- Holds one standard servo at any joint of a small robot, right or left. Needed: 4,000 a year.
- Servo: case 40 x 20 mm; shaft 10 mm from the middle of its length. Tab undersides are 29 mm above the case's bottom, with holes on 49.5 x 10 mm.
- Datum: case bottom, middle of the length.
- An idle pivot stands on the shaft's axis, below the case, in a 4.2 mm hole.
- Brackets with round ends of 12.5 mm radius turn about the shaft, past whatever the holder is bolted to.
- Neighbours bolt on flat, with M3 screws on a 14 mm circle: below the case at 10 mm to either side; beside the case at height 10 in the middle, and at height 19.9, 10 mm to either side. A foot takes four screws at ±24.75, heights 9 and 19.
- Screw heads inside are 1.65 mm high.
- Stall torque: 2 N m.

Four faces are wanted: one under the servo, one beside it and two for its tabs. One 2 mm blank of 5052-H32 gives them all, with a wall and two ears bent up from a base.

The case stands 2 mm off both wall and base, which clears the 1.65 mm heads. That puts the shaft 10 + 2 + 2 = 14 mm from the base's outer face, so a 12.5 mm bracket end passes with 1.5 to spare.

The ears stand 41 mm apart for the 40 mm case, and the tabs bear on their outer faces. At stall each tab takes 2000 / 49.5 = 40 N, little for an ear 8.5 mm wide.

Hole groups mirrored about the middle let one piece serve both hands. They crowd the base: some holes are only 1 mm apart.

The ear holes and the pivot holes are drilled in one jig after bending, so that no bend error shifts the one against the other. The ears' angle still tilts the servo: half a degree puts its axis 33 x tan 0.5° = 0.3 mm off at the wall, so the jig seats on the ears' outer faces and drills both sets of holes square to them: the pivot holes then follow the tilt.

Three screw holes, two in the wall and one in the base, lie only 1.4 mm from a bend. Cut in the blank they would be pulled oval, so they too are drilled after bending.

The model, in CadQuery:

```python
"""Cradle: x along the servo from the middle of its length, y along its shaft from the wall's outer face, z up from the base's outer face.
The case's bottom, from which the brief's heights count, is at y = 4."""

import cadquery as cq

T = 2
BEND_R = 2
BEND = BEND_R + T  # outer face to the end of a bend
BORE = 8
BOLT_CIRCLE = 14
BOLT_HOLE = 3.2
U_SPAN = 52
CRADLE_L, CRADLE_D = 58, 37
WALL_L, WALL_H = 41, 25.5
EAR_Y, EAR_H = 33, 25
PIVOT_HOLE = 4.2  # takes a self-clinching standoff
WING_Y, WING_HOLE = 9, 4
WING_HOLES_Y = (13, 23)
RELIEF_W, RELIEF_Y = 2, 28
CRADLE_CORNER, CRADLE_ROOT = 3, 1
AXIS_X, AXIS_Z = 10, 14
BASE_GROUP_Y = 14
TAB_Z = 29
TAB_PITCH = (49.5, 10)
SPLINE_TOP = 44.9
HORN_WEB = 1
SERVO_Y = EAR_Y - TAB_Z
HORN_Z = SPLINE_TOP + HORN_WEB
HORN_Y = SERVO_Y + HORN_Z
MID_Y = HORN_Y - U_SPAN / 2
BASE_GROUPS = [(0, BASE_GROUP_Y), (-AXIS_X, MID_Y), (AXIS_X, MID_Y)]
WING_HOLES = [(side * TAB_PITCH[0] / 2, y) for side in (-1, 1) for y in WING_HOLES_Y]
EAR_HOLES = [(side * TAB_PITCH[0] / 2, AXIS_Z + row * TAB_PITCH[1] / 2) for side in (-1, 1) for row in (-1, 1)]


def hole_groups(plane, centres, depth, bore=BORE):
    """Cutters for a bore with four bolt holes round it, at each of the centres."""
    r = BOLT_CIRCLE / 2
    bolts = [(x + dx, y + dy) for x, y in centres for dx, dy in ((r, 0), (0, r), (-r, 0), (0, -r))]
    return (
        cq.Workplane(plane)
        .pushPoints(centres)
        .circle(bore / 2)
        .pushPoints(bolts)
        .circle(BOLT_HOLE / 2)
        .extrude(depth)
    )


def channel(length, width, height):
    """A sheet bent to a U, standing on its outer face."""
    outer = (
        cq.Workplane()
        .box(length, width, height, centered=(True, False, False))
        .edges("|X and <Z")
        .fillet(BEND)
    )
    inner = (
        cq.Workplane()
        .box(length, width - 2 * T, height, centered=(True, False, False))
        .edges("|X and <Z")
        .fillet(BEND_R)
        .translate((0, T, T))
    )
    return outer.cut(inner)


ear_top = cq.Workplane().box(CRADLE_L, 2 * T, T, centered=(True, True, False)).translate((0, EAR_Y, EAR_H))

# beside the wall, and between the ears
beside_wall = (
    cq.Workplane()
    .pushPoints([(side * (WALL_L + CRADLE_L) / 2, 0) for side in (-1, 1)])
    .rect(CRADLE_L, 2 * WING_Y)
    .extrude(WALL_H)
    .edges("|Z")
    .fillet(CRADLE_ROOT)
)
between_ears = (
    cq.Workplane()
    .moveTo(0, RELIEF_Y + CRADLE_D)
    .lineTo(WALL_L / 2, RELIEF_Y + CRADLE_D)
    .lineTo(WALL_L / 2, RELIEF_Y)
    .threePointArc(((WALL_L - RELIEF_W) / 2, RELIEF_Y - RELIEF_W / 2), (WALL_L / 2 - RELIEF_W, RELIEF_Y))
    .lineTo(0, RELIEF_Y)
    .mirrorY()
    .extrude(WALL_H)
)

tongue = (
    cq.Workplane()
    .box(WALL_L - 2 * RELIEF_W, CRADLE_D - RELIEF_Y, T, centered=(True, False, False))
    .translate((0, RELIEF_Y, 0))
    .edges("|Z and >Y")
    .fillet(CRADLE_CORNER)
)

cradle = channel(CRADLE_L, EAR_Y, WALL_H).cut(ear_top).cut(beside_wall).cut(between_ears).union(tongue)
cradle = cradle.edges("|Y").filter(lambda edge: edge.Center().z > EAR_H - T).fillet(CRADLE_CORNER)
cradle = cradle.edges("|Z").edges("<X or >X").edges("<Y").fillet(CRADLE_CORNER)  # wing corners

cradle = (
    cradle.cut(hole_groups("XY", BASE_GROUPS, T))
    .cut(cq.Workplane().pushPoints(WING_HOLES).circle(WING_HOLE / 2).extrude(T))
    .cut(hole_groups("XZ", [(-AXIS_X, AXIS_Z), (AXIS_X, AXIS_Z)], -T, bore=PIVOT_HOLE))
    .cut(cq.Workplane("XZ", origin=(0, EAR_Y, 0)).pushPoints(EAR_HOLES).circle(BOLT_HOLE / 2).extrude(T))
)

result = cradle
```
